A toy robot's main board sits behind its chest. This part covers the opening there, looks dark and glossy, and yet lets a blue lamp shine out and infrared commands in.
1. Datum: X from the middle, Y up from the floor, Z forward from the body's seam, in mm.
2. The opening to cover spans X ±17, Y 99.5 to 117. Free room on the chest: X ±34, Y 88 to 124.
3. The chest's skin is curved: on the middle line it stands at about Z 32 at Y 98, 31 at Y 110 and 27.5 at Y 120. The recess for the part is 0.6 deep.
4. The shell has slots 3.8 × 1.3 at (±16, 115), ending inside at Z 24.8, and at (±14, 95.5), ending at Z 27.8.
5. Must stay on under a 90 N pull; children from three use it.
6. 100,000 a year.

Smoked polycarbonate hides the board, passes infrared and the lamp's light, and takes knocks better than acrylic. Both faces are polished in the mould.

The panel is about 61 × 31.3 mm and follows the chest's curve. Measured forward, it is 1.7 mm thick: 0.5 mm lies in the recess, which leaves 0.1 mm under it, and 1.2 mm stands proud. Square to the curve, it thins to about 1.3 mm at its sides.

Four blades of 3.6 × 1.1 mm pass through the shell's slots and are melted to heads of 4.6 × 2.8 mm inside. That needs no screws or glue on a part that is seen through. A 90 N pull gives 90 / (4 × 3.96) = 5.7 MPa in the blades if they share it evenly. If a pull at one edge hangs on a single blade, it gives 90 / 3.96 = 23 MPa, still well under the 60 MPa or so at which polycarbonate yields. They are thinner than the panel, which keeps sink marks on the glossy face small.

The panel's edge has 1° of draft, narrowing toward the front, since without it polished polycarbonate would drag in the mould. Over 1.7 mm that takes 0.03 mm off each side. The outline has its full size at Z 23.7, where the edge lies furthest back, at the sides. The bottom edge reaches Z 33.2, so it stands up to 0.17 mm further in, and the gap there is wider by as much.

CAD program (CadQuery, mm):

```python
"""Chest window, as staked in the shell; with staked = False it is as moulded, with straight blades."""

import math
import cadquery as cq

HANDS = (1, -1)  # left, right
DRAFT = 1
BOSS_DRAFT = 0.6
SHELL_DRAFT = 1.5
FAR = 50  # past every wall
STAKE = (3.6, 1.1)
STAKE_HEAD = (4.6, 2.8)
STAKE_HEAD_H = 0.7
TRIM_SINK = 0.7
TORSO_TOP = 135.5
TORSO_BOTTOM = 55
TORSO_ROWS = (  # along Y: half the width, height, fullness
    (TORSO_BOTTOM, 12, 11, 2.2), (56, 16.5, 15.5, 2.2), (59, 22.5, 22, 2.2), (63, 26, 26, 2.2),
    (71, 29.5, 29.5, 2.2), (80, 34.5, 31.5, 2.3), (88, 39, 32, 2.5), (98, 39.5, 32, 2.7),
    (110, 39.5, 31, 2.8), (120, 39.5, 27.5, 2.8), (128, 39.5, 22.5, 3), (132, 39, 19.5, 3),
    (134.5, 38, 16.5, 3), (TORSO_TOP, 36, 14.5, 3))
WINDOW, WINDOW_PROUD = [(13, 121, 60), (28.5, 114, 3), (31, 103.5, 6), (28, 95.5, 3), (10, 89.5, 50)], 1.2
WINDOW_PEGS = [((hand * x, y), seat) for x, y, seat in ((16, 115, 24.8), (14, 95.5, 27.8)) for hand in HANDS]
WINDOW_REAR = 23.7  # where the panel's edge lies furthest back, and its outline has its full size


def tan(angle):
    return math.tan(math.radians(angle))


def running(steps):
    """The marks that the steps reach, from 0."""
    marks = [0]
    for step in steps:
        marks.append(marks[-1] + step)
    return marks


def passed(marks, s):
    """How many of the rising marks lie at or before s."""
    return sum(mark <= s for mark in marks)


def both_sides(corners):
    """An outline that is symmetric about Y, from its half on +X."""
    return [*corners, *((-x, *rest) for x, *rest in reversed(corners))]


def outline(corners, z=0, grow=0):
    """A wire at height z, clockwise through convex corners (x, y, radius), set out by grow."""
    spots = [cq.Vector(x, y, z) for x, y, _ in corners]
    bends = []
    for k, here in enumerate(spots):
        before = (here - spots[k - 1]).normalized()
        after = (spots[(k + 1) % len(spots)] - here).normalized()
        turn = before.getAngle(after)
        out = (before + after).cross(cq.Vector(0, 0, -1)).normalized()
        here = here + out * (grow / math.cos(turn / 2))
        radius = corners[k][2] + grow
        leg = radius * math.tan(turn / 2)
        bends.append((here - before * leg, here - out * (radius * (1 / math.cos(turn / 2) - 1)), here + after * leg))
    edges = []
    for last, bend in zip(bends[-1:] + bends, bends):
        edges += [cq.Edge.makeLine(last[-1], bend[0]), cq.Edge.makeThreePointArc(*bend)]
    return cq.Wire.assembleEdges(edges)


def smooth(rows, count):
    """So many rows at even steps, on curves that pass through the given ones and never overshoot them."""
    steps = [math.hypot(b[0] - a[0], max(abs(v - u) for u, v in zip(a[1:3], b[1:3]))) for a, b in zip(rows, rows[1:])]
    rates = [[(v - u) / h for u, v in zip(a, b)] for a, b, h in zip(rows, rows[1:], steps)]
    slopes = [rates[0], *([2 * p * q / (p + q) if p * q > 0 else 0 for p, q in zip(a, b)] for a, b in zip(rates, rates[1:])), rates[-1]]
    marks, out = running(steps), []
    for i in range(count):
        s = marks[-1] * i / (count - 1)
        k = min(passed(marks, s), len(steps)) - 1
        t, h = (s - marks[k]) / steps[k], steps[k]
        out.append([(1 + 2 * t) * (1 - t) ** 2 * a + t * (1 - t) ** 2 * h * p + t * t * (3 - 2 * t) * b + t * t * (t - 1) * h * q
                    for a, b, p, q in zip(rows[k], rows[k + 1], slopes[k], slopes[k + 1])])
    return out


def spaced(rows, count):
    """So many rows for a loft, closer together where the outline turns."""
    fine = smooth(rows, 400)
    ways = [[math.atan2(b[i] - a[i], b[0] - a[0]) for i in (1, 2)] for a, b in zip(fine, fine[1:])]
    turns = [0, *(max(abs(q - p) for p, q in zip(a, b)) for a, b in zip(ways, ways[1:]))]
    run = running(1 + 60 * sum(t * max(1 - abs(j - k) / 16, 0) for j, t in enumerate(turns)) / 16 for k in range(len(turns)))
    return [fine[min(passed(run, run[-1] * k / (count - 1)) - 1, 399)] for k in range(count - 1)] + fine[-1:]


def section(row, lean):
    """Half a rounded outline that stands on the parting; its flanks lean in by the draft."""
    along, half, high, full = row
    flank = high * tan(SHELL_DRAFT)
    power = 2 / full

    def spot(across, z):
        return cq.Vector(across, along - lean * z, z)

    turns = [k * math.pi / 400 for k in range(401)]
    rise = [math.sin(t) ** power if 0 < k < 400 else 0 for k, t in enumerate(turns)]
    fine = [spot((half - flank * r) * math.copysign(abs(math.cos(t)) ** power, math.cos(t)), high * r) for t, r in zip(turns, rise)]
    run = running((b - a).Length for a, b in zip(fine, fine[1:]))
    marks = [(passed(run, run[-1] * k / 12) - 1, run[-1] * k / 12) for k in range(1, 12)]
    points = [fine[0], *(fine[i] + (fine[i + 1] - fine[i]) * ((s - run[i]) / (run[i + 1] - run[i])) for i, s in marks), fine[-1]]
    ways = [(spot(-flank, way * high) - spot(0, 0)).normalized() * (run[-1] / 12) for way in (1, -1)]
    return cq.Wire.assembleEdges([
        cq.Edge.makeSpline(points, tangents=ways, parameters=list(range(13)), scale=False),
        cq.Edge.makeLine(fine[-1], fine[0]),
    ])


def torso_skin(count=40):
    """The front half of the torso, lofted along Y through its rows.
    Fullness 2 is an ellipse, 4 nearly square."""
    rows = spaced(TORSO_ROWS, count)
    first, last = rows[0][0], rows[-1][0]
    sections = [section(r, tan(SHELL_DRAFT) * (2 * (r[0] - first) / (last - first) - 1)) for r in rows]
    return cq.Workplane(obj=cq.Solid.makeLoft(sections))


def stake(at, seat, staked, root=FAR):
    """A blade of the trim: through the shell to its seat, and melted to a head there; as moulded, it is longer by that head's volume."""
    long = STAKE_HEAD_H * math.prod(STAKE_HEAD) / math.prod(STAKE)
    tip = seat if staked else seat - long
    at_tip, at_root = ([size + 2 * (z - seat) * tan(BOSS_DRAFT) for size in STAKE] for z in (tip, root))
    solid = (
        cq.Workplane("XY", origin=(*at, tip))
        .rect(*at_tip)
        .workplane(offset=root - tip)
        .rect(*at_root)
        .loft(ruled=True)
    )
    if staked:
        head = cq.Workplane("XY", origin=(*at, seat - STAKE_HEAD_H)).box(*STAKE_HEAD, STAKE_HEAD_H, centered=(True, True, False))
        solid = solid.union(head)
    return solid


staked = True
skin = torso_skin()
# the chest's skin moved forward or back, for the panel's two faces
top = skin.translate((0, 0, WINDOW_PROUD))
under = skin.translate((0, 0, 0.2 - TRIM_SINK))
corners = both_sides(WINDOW)

# the edge narrows toward the front
edge = cq.Solid.makeLoft([outline(corners, z, (WINDOW_REAR - z) * tan(DRAFT)) for z in (0, FAR)], True)
panel = cq.Workplane(obj=edge).intersect(top)

for at, seat in WINDOW_PEGS:
    under = under.cut(stake(at, seat, staked))

result = panel.cut(under)
```
